- The last gear of a walking toy's drive. It turns the shaft that carries both leg cranks.
- Datum: the gearbox's middle plane and the shaft axis; minus is to the right.
- Shaft: 3.0 mm hexagon across flats, running right through. The gear must be fixed to it without screws.
- Driving pinion: 10 teeth, module 0.5, 20°, profile shifted outward by 0.3 of the module. Its axis is 12 mm away and its teeth run from −9.0 to −5.0 mm. A disc of 13 mm closes its left end at −5.0 mm. Beyond the disc a gear 17.7 mm across turns on the same axis, between −3.8 and −0.5 mm with the clutch's lift.
- Reduction: 3.8 to 1.
- The two cranks' inner ends stand at −9.3 and +9.3 mm. The gear must not wander sideways between them.
- Torque: 0.08 N·m at most, when a slipping clutch upstream gives way. Speed: 58 rpm.
- Greased, indoors, 100,000 a year.

Ten teeth at 3.8 to 1 make 38. The pinion is shifted outward, so this gear is shifted inward by the same amount and the centres stay at 12 mm.

The teeth run from −9.1 to −5.3 mm, which leaves 0.3 mm to the pinion's disc. At 0.08 N·m they carry 0.08/0.0095 = 8.4 N. The inward shift and the backlash leave each tooth 0.79 mm thick at the root, and a load at its tip bends it over 1.06 mm, so the form factor is 0.79²/(6 × 1.06 × 0.5) = 0.20. Over 3.7 mm of shared width that is 8.4/(3.7 × 0.5 × 0.20) = 23 MPa, about a third of acetal's yield strength.

A long hub, 5.6 mm across, goes on to +9.1 mm. It passes the teeth of the gear beyond the disc with 12 − 8.85 − 2.8 = 0.35 mm to spare, so it should not grow thicker. Gear and hub together fill the space between the cranks with 0.2 mm at each end, so no spacers are needed.

The hexagon bore is 0.06 mm tight through the toothed part. Beyond it the bore opens slightly, so the core pulls out and the shaft presses in without scraping its full length.

A 3.8 mm solid disc would sink and pull the teeth out of round. A 2.3 mm recess leaves a 1.5 mm web.

CAD program (build123d, mm):

```python
"""Output gear. Its hub fills the room between the two cranks."""

import math
from build123d import *

WALL = 1.5
DRAFT = 1
RIB_DRAFT = 0.6
PLAY = 0.2  # between mouldings that move
MODULE, PRESSURE, SHIFT, BACKLASH = 0.5, 20, 0.3, 0.1
OUTPUT_TEETH = 38
OUTPUT_FACE = -5.3
SHAFT_AF = 3
CRANK_X = 9.3


def tan(degrees):
    return math.tan(math.radians(degrees))


def polar(r, degrees, about=(0, 0)):
    return about[0] + r * math.cos(math.radians(degrees)), about[1] + r * math.sin(math.radians(degrees))


def outline(points, z, inset=0):
    """A closed wire through corners (x, y) or (x, y, radius), moved inward by inset."""
    spots = [Vector(p[0], p[1], z) for p in points]
    way = math.copysign(1, sum(a.cross(b).Z for a, b in zip(spots, spots[1:] + spots[:1])))
    corners = []
    for k, point in enumerate(points):
        a, b = (spots[k] - spots[k - 1]).normalized(), (spots[(k + 1) % len(spots)] - spots[k]).normalized()
        tip = spots[k] + Vector(0, 0, way).cross(a + b) * (inset / (1 + a.dot(b)))
        if len(point) > 2 and point[2]:
            r, half = max(point[2] - inset * math.copysign(1, way * a.cross(b).Z), 0.2), math.acos(a.dot(b)) / 2
            corners.append((tip - a * r * math.tan(half), tip + (b - a).normalized() * r * (1 / math.cos(half) - 1), tip + b * r * math.tan(half)))
        else:
            corners.append((tip,))
    edges = []
    for corner, after in zip(corners, corners[1:] + corners[:1]):
        edges += [Edge.make_three_point_arc(*corner)] if len(corner) > 1 else []
        edges.append(Edge.make_line(corner[-1], after[0]))
    return Wire(edges)


def pad(points, z0, z1, draft=DRAFT, inset=0, at=None):
    """A drafted extrusion that narrows from z0 to z1. The outline holds at z0, or at the height at."""
    slope = tan(draft) * math.copysign(1, z1 - z0)
    wires = [outline(points, z, inset + (z - (z0 if at is None else at)) * slope) for z in (z0, z1)]
    return Solid.make_loft(wires, True) if draft else Solid.extrude(Face(wires[0]), (0, 0, z1 - z0))


def peg(at, d, z0, z1, draft=0):
    """A round peg, d across at z0, that narrows toward z1 (a negative draft widens it)."""
    plane, high = Plane((*at[:2], z0), (1, 0, 0), (0, 0, z1 - z0)), abs(z1 - z0)
    return Solid.make_cone(d / 2, d / 2 - high * tan(draft), high, plane) if draft else Solid.make_cylinder(d / 2, high, plane)


def hexagon(across, z0, z1, draft=0):
    return pad([polar(across / math.sqrt(3), 60 * k) for k in range(6)], z0, z1, draft)


def teeth(count, shift, z0, z1):
    """Involute teeth, the first on +x. Pinions are shifted outward and stubbed, wheels are shifted inward and carry the backlash."""
    pitch, involute = MODULE * count / 2, lambda angle: math.tan(angle) - angle
    base, tip, root = pitch * math.cos(math.radians(PRESSURE)), pitch + MODULE * (shift + (0.85 if shift > 0 else 1)), pitch - MODULE * (1.25 - shift)
    radii = [max(base, root) + (tip - max(base, root)) * f for f in (0, 0.4, 1)]
    thick = math.pi / 2 + 2 * shift * tan(PRESSURE) - BACKLASH / MODULE * (0.3 if shift > 0 else 1)
    halves = [math.degrees(thick / count + involute(math.radians(PRESSURE)) - involute(math.acos(base / r))) for r in radii]
    edges = []
    for k in range(count):
        rise, fall, after = ([(*polar(r, 360 * (k + step) / count + s * h), z0) for r, h in zip([root, *radii], [halves[0], *halves])] for step, s in ((0, -1), (0, 1), (1, -1)))
        edges += [Edge.make_three_point_arc(*rise[1:]), Edge.make_line(rise[3], fall[3]), Edge.make_three_point_arc(*fall[:0:-1]), Edge.make_line(fall[0], after[0])]
        edges += [Edge.make_line(*rise[:2]), Edge.make_line(*fall[:2])] if root < base else []
    return Solid.extrude(Face(Wire(edges)), (0, 0, z1 - z0))


end = CRANK_X - PLAY
with BuildPart() as gear:
    add([teeth(OUTPUT_TEETH, -SHIFT, -end, OUTPUT_FACE), peg((0, 0), 5.6, OUTPUT_FACE, end, RIB_DRAFT)])
    with BuildSketch(Plane.XZ):  # a recess leaves a web between hub and rim
        Polygon((3, -end), (7.4, -end), (7.3, OUTPUT_FACE - WALL), (3.1, OUTPUT_FACE - WALL), align=None)
    revolve(axis=Axis.Z, mode=Mode.SUBTRACT)
    add([hexagon(SHAFT_AF - 0.06, -end - 1, OUTPUT_FACE), hexagon(SHAFT_AF - 0.06, OUTPUT_FACE, end + 1, -RIB_DRAFT)], mode=Mode.SUBTRACT)

result = gear.part
```
